- Holds the pivot of the stay that keeps a cabinet door open in wind.
- Seat: the cabinet's floor, and the rear face of the front frame, which rises 32 mm above the floor there.
- Pivot: an upright axis, 23 mm behind that face. The stay's arm is 5 mm thick, with its underside 47 mm above the floor, and must swing freely over the bracket.
- The pivot is an M5 shoulder screw, driven from above. No nut can be held below.
- Load: in a 10 m/s wind the arm pulls with 37 N m / 69 mm = 540 N. It then points forward, up to 36° outward.
- Room: 60 mm to each side of the axis and 60 mm behind it.
- Inside an outdoor cabinet, -40 to +55 °C, damp when the door is open.
- 400 a year, for left and right doors alike.

The arm pulls 49.5 mm above the floor, so the bracket must resist tipping. An arch does this with two legs, each welded to the floor and along the front frame. They stand front to back and meet the larger, forward part of the pull edgewise.

Sideways they are weaker: 540 N x sin 36° = 317 N, or 159 N a leg. Without any help from the frame, 159 N x 49.5 mm / 192 mm³ = 41 MPa, which is low for mild steel S235.

The arch is laser cut and folded from 5 mm sheet, 56 mm wide and 46 mm deep. The thickness also gives the tapped M5 hole about six turns, so no nut is needed. The hole lies in the middle of the width, which makes the piece fit either door.

At 46.75 mm high it leaves 0.25 mm under the arm. Bracket and body are powder coated after welding, with the thread masked.

The part in OpenSCAD (millimetres):

```openscad
// Stay bracket. An arch with the stay's pivot on z. Both legs are welded to the floor and the front frame, and take its pull edgewise.

$fn = 96;

PLATE = 2;
RECESS_D = 30;
FLOOR_Z = 290;
FLOOR_Y = RECESS_D + PLATE;
STAY_PIVOT = [660, 55];
STAY_Z = 337;
STAY_T = 5;
STAY_PLAY = 0.25;
STAY_BRACKET_W = 56;
STAY_BEND_R = 6;
eps = 0.01;

high = STAY_Z - STAY_PLAY - FLOOR_Z;
deep = 2 * (STAY_PIVOT[1] - FLOOR_Y);

// A rectangle that stands on the x axis, with its top corners rounded.
module arch(w, h, r) {
    hull() {
        translate([-w / 2, 0]) square([w, h - r]);
        for (x = [-1, 1])
            translate([x * (w / 2 - r), h - r]) circle(r);
    }
}

// The section of the folded sheet.
module folded(w, h, t, r) {
    difference() {
        arch(w, h, r + t);
        translate([0, -eps]) arch(w - 2 * t, h - t + eps, r);
    }
}

difference() {
    rotate([90, 0, 0])
        linear_extrude(deep, center = true)
            folded(STAY_BRACKET_W, high, STAY_T, STAY_BEND_R);
    translate([0, 0, high - STAY_T - eps])
        cylinder(d = 5, h = STAY_T + 2 * eps);  // tapped M5
}
```
